The fixed top of a camera gimbal holds the yaw motor and joins a quick-release mount. Measure down from the mount's rim, which is 50 mm across with a notch 5.3 wide and 2.3 deep. A ring with a 46.3 mm bore clamps the part from below by an O-ring whose upper face is 3 mm down. The motor, 38 mm across and 16 long, has its output face 18 mm down, tapped M2.5 holes in its back on a 14.5 mm radius, and leads through a 10 mm bore. The turning arm's 46 mm hub starts 21 mm down. On it lies a loose stop ring, 2 thick, whose tab reaches 20.6 mm from the axis, and a pin 4 across and 2.4 high at 16 mm radius. In the middle of the arm's travel the pin stands a quarter turn clockwise from the mount's notch, seen from above; so placed, the arm is fitted from the side opposite that notch. Peak torque is 0.16 N m. Outdoors; 10,000 a year.

This is a cup turned upside down, with a flange at its closed end. I mould it in PA6-GF30, parted under the flange.

The flange is 50 mm across and 3 mm thick, as mount and O-ring ask. The body is 46 mm across, passes through the clamping ring and ends 0.8 mm above the turning hub. Its walls and roof are about 2 mm. The motor's back sits against the roof on four screws, and a 12 mm hole lets the leads out.

A key 5 mm wide and 2 mm high on the flange fits the mount's notch and takes the motor's reaction, so the clamping ring isn't twisted.

Inside, a lug 6.6 mm wide reaches in to a radius of 19.3 mm. With its draft it clears the motor by 0.1 mm at the closest, and it catches the stop ring's tab with about 8 N at peak torque. A notch in the lower rim lets the pin in from the side.

The model, in build123d:

```python
"""Yaw housing. z runs up from the centre of the camera's ball; the mount's rim is at z = 112."""

import math
from build123d import *

MOUNT_D = 50
MOUNT_RIM = 112
YAW_D, YAW_FLANGE, YAW_FACE, YAW_HUB = 46, 3, 94, (77, 91)
SERVO_LENGTH = 16
SERVO_BORE = 10
SERVO_SCREW_R = 14.5
RUNNING_GAP = 0.8
STOP_REACH = 2.4
YAW_LUG = (19.3, 6.6)
CUT = Mode.SUBTRACT


def slope(degrees):
    return math.tan(math.radians(degrees))


def polar(r, degrees):
    return r * math.cos(math.radians(degrees)), r * math.sin(math.radians(degrees))


def oblong(x0, x1, y0, y1, r=0.0):
    return [(x1, y1, r), (x0, y1, r), (x0, y0, r), (x1, y0, r)]


def centred(length, width, r=0.0):
    return oblong(-length / 2, length / 2, -width / 2, width / 2, r)


def outline(corners, z=0.0, inset=0.0):
    """The wire at height z round anticlockwise corners (x, y, radius), drawn in by inset."""
    spots, bends = [Vector(x, y, z) for x, y, _ in corners], []
    for k, spot in enumerate(spots):
        a, b = (spot - spots[k - 1]).normalized(), (spots[(k + 1) % len(spots)] - spot).normalized()
        turn, inward = math.atan2(a.cross(b).Z, a.dot(b)), Vector(-a.Y - b.Y, a.X + b.X).normalized()
        spot += inward * (inset / math.cos(turn / 2))
        r = corners[k][2] and max(corners[k][2] - (inset if turn > 0 else -inset), 0.3)
        run, sag = r * math.tan(abs(turn) / 2), math.copysign(r / math.cos(turn / 2) - r, turn)
        bends.append((spot - a * run, spot + inward * sag, spot + b * run) if r else (spot,))
    edges = []
    for bend, following in zip(bends, bends[1:] + bends[:1]):
        if len(bend) > 1:
            edges.append(Edge.make_three_point_arc(*bend))
        edges.append(Edge.make_line(bend[-1], following[0]))
    return Wire(edges)


def stack(corners, *levels):
    """A solid through one outline at levels (z, inset): drafted walls and chamfers. A level may bring its own corners."""
    return Solid.make_loft([outline(level[2] if len(level) > 2 else corners, level[0], level[1]) for level in levels], ruled=True)


def drafted(corners, z0, z1, draft=1.0):
    """An extrusion from z0 that narrows toward z1."""
    if not draft:
        return Solid.extrude(Face(outline(corners, z0)), (0, 0, z1 - z0))
    return stack(corners, (z0, 0), (z1, abs(z1 - z0) * slope(draft)))


def turned(*profile):
    """A solid of revolution about z through (radius, z)."""
    return Solid.revolve(Face(Wire.make_polygon([(r, 0, z) for r, z in profile])), 360, Axis.Z)


def peg(d, z0, z1, draft=0.0):
    """A pin or boss along z, d across at z0, that narrows toward z1."""
    return turned((0, z0), (d / 2, z0), (d / 2 - abs(z1 - z0) * slope(draft), z1), (0, z1))


def sector(r0, r1, a0, a1, z0, z1):
    """A part of a ring about z, from angle a0 to a1."""
    return Rot(0, 0, a0) * Solid.revolve(Face(Wire.make_polygon([(r0, 0, z0), (r1, 0, z0), (r1, 0, z1), (r0, 0, z1)])), a1 - a0, Axis.Z)


def spots(points, z=0.0):
    return Locations(*[(x, y, z) for x, y, *_ in points])


KEY_HALF = 2.5
SERVO_SCREWS = [polar(SERVO_SCREW_R, 90 * k) for k in range(4)]


def yaw_room(wall):
    return peg(YAW_D - 2 * wall, YAW_HUB[1] - 1, MOUNT_RIM - wall, 0.6)


r, flange, low = YAW_D / 2, MOUNT_RIM - YAW_FLANGE, YAW_HUB[1] + RUNNING_GAP
with BuildPart() as housing:
    add(turned((0, MOUNT_RIM), (MOUNT_D / 2 - 0.1, MOUNT_RIM), (MOUNT_D / 2, flange), (r, flange), (r - 0.2, low), (0, low)))
    add(yaw_room(MOUNT_RIM - YAW_FACE - SERVO_LENGTH), mode=CUT)
    add(Pos(0, MOUNT_D / 2 - 1.5) * drafted(centred(2 * KEY_HALF, 2.2), MOUNT_RIM - 0.5, MOUNT_RIM + 2, 1.5))
    add(drafted(oblong(YAW_LUG[0], r - 1.5, -YAW_LUG[1] / 2, YAW_LUG[1] / 2), low, YAW_FACE + SERVO_LENGTH + 0.5, -0.55))
    add(sector(r - 3, r + 1, -55, -28, low - 1, YAW_HUB[1] + STOP_REACH + 0.2), mode=CUT)  # the stop pin comes in by this notch
    with spots(SERVO_SCREWS):
        add(peg(2.9, flange, MOUNT_RIM + 1), mode=CUT)
    add(peg(SERVO_BORE + 2, flange, MOUNT_RIM + 1), mode=CUT)

result = housing.part
```
